Large pulley on the intermediate shaft of a robot's roll drive. The drive reverses several times in each cycle, so low inertia counts.

Measured in mm up from the shaft's shoulder, on which the pulley stands:
- Belt: GT, 3 pitch, 10 wide, 80 teeth on this pulley, middle at 6.5. Peak pull 145 N. The axis is upright; the belt's other pulley guides it on both sides.
- Shaft: 12 diameter, with a parallel key 4 wide and 10 long, round-ended, that stands 1.5 out of it.
- A ball bearing's inner ring, 19 across, presses on the pulley at 13. Its outer ring stands still.
- A fixed plate lies at 12.5, with a 33 hole round the shaft.

Yearly quantity: 1,000.

Peak torque is 145 N × 38.2 mm = 5.5 N m. At the key that is 923 N on 1.5 × 6 mm of flat flank, about 103 MPa. 6061-T6 yields at 240, so aluminium will do and keeps the inertia low.

The blank is turned and its teeth are milled; the keyway is broached. A recess 9 mm deep between the 22 mm hub and the 66 mm inside of the rim takes out about 74 g and leaves a 3 mm web. The rim keeps 3.6 mm under the tooth roots.

One flange is enough, since the other pulley guides the belt. It sits underneath, where an upright belt would sink, and at 78 mm it is level with the belt's back.

The toothed face ends at 12 mm, half a millimetre under the fixed plate. Only a 17 mm nose goes on to 13 mm, so it touches the bearing's inner ring and nothing that stands still.

CAD program (CadQuery, mm):

```python
"""Idler pulley."""

import math
import cadquery as cq


def polar(radius, angle, about=(0, 0)):
    return (about[0] + radius * math.cos(math.radians(angle)), about[1] + radius * math.sin(math.radians(angle)))


def pitch_radius(form, teeth):
    return teeth * form.pitch / (2 * math.pi)


LEAD_IN = 0.5


class IDLER_KEY:
    width, sunk = 4, 2.5


class GT3:
    pitch, land, groove, depth, edge = 3, 0.38, 1.984, 1.2, 0.3


class SHORT_BELT:
    first = 80


class IDLER_PULLEY:
    flange, flange_t, face, web = 78, 1.2, 12, 3
    rim, hub, nose, h = 66, 22, 17, 13


class IDLER_SHAFT:
    d = 12


def turned(*outline):
    """A solid of revolution about Z from (radius, z) corners."""
    return cq.Workplane("XZ").polyline(outline).close().revolve(360, (0, 0, 0), (0, 1, 0))


def tip_radius(form, teeth):
    return pitch_radius(form, teeth) - form.land


def groove_centres(form, teeth):
    """For the groove on +x: the centres of its root radius and of its tip radius on +y, which touch."""
    tip = tip_radius(form, teeth)
    root, edge, apart = tip - form.depth + form.groove / 2, tip + 0.02 - form.edge, form.groove / 2 + form.edge
    return cq.Vector(root, 0), cq.Vector(*polar(edge, math.degrees(math.acos((root ** 2 + edge ** 2 - apart ** 2) / (2 * root * edge)))))


def pulley_grooves(form, teeth, low, high):
    """The flared grooves of a toothed pulley; the first lies on +x."""
    root, edge = groove_centres(form, teeth)
    inward, outward = (root - edge).normalized(), edge.normalized()
    flank, middle, crest, clear = [
        (p.x, p.y)
        for p in (
            edge + inward * form.edge,
            edge + (inward + outward).normalized() * form.edge,
            edge + outward * form.edge,
            edge + outward * form.groove,
        )
    ]
    groove = (
        cq.Workplane("XY", origin=(0, 0, low))
        .moveTo(*flank)
        .threePointArc((root.x - form.groove / 2, 0), (flank[0], -flank[1]))
        .threePointArc((middle[0], -middle[1]), (crest[0], -crest[1]))
        .lineTo(clear[0], -clear[1])
        .lineTo(*clear)
        .lineTo(*crest)
        .threePointArc(middle, flank)
        .close()
        .extrude(high - low)
    )
    return cq.Workplane("XY").polarArray(0, 0, 360, teeth).eachpoint(groove.val(), True)


def idler_pulley_outline():
    p, tip, bore = IDLER_PULLEY, tip_radius(GT3, SHORT_BELT.first), IDLER_SHAFT.d / 2
    return [(bore, LEAD_IN), (bore + LEAD_IN, 0), (p.flange / 2, 0), (p.flange / 2, p.flange_t), (tip, p.flange_t), (tip, p.face), (p.rim / 2, p.face), (p.rim / 2, p.web), (p.hub / 2, p.web),
            (p.hub / 2, p.face), (p.nose / 2, p.face), (p.nose / 2, p.h), (bore, p.h)]


def keyway_top(key, bore):
    return bore / 2 + key.width - key.sunk + 0.2


def keyway(key, bore, length):
    """The slot for a parallel key in a hub, on +x."""
    return cq.Workplane("XY").box(keyway_top(key, bore), key.width, length, centered=(False, True, False))


p = IDLER_PULLEY
result = (
    turned(*idler_pulley_outline())
    .cut(pulley_grooves(GT3, SHORT_BELT.first, p.flange_t, p.face))
    .cut(keyway(IDLER_KEY, IDLER_SHAFT.d, p.h))
)
```
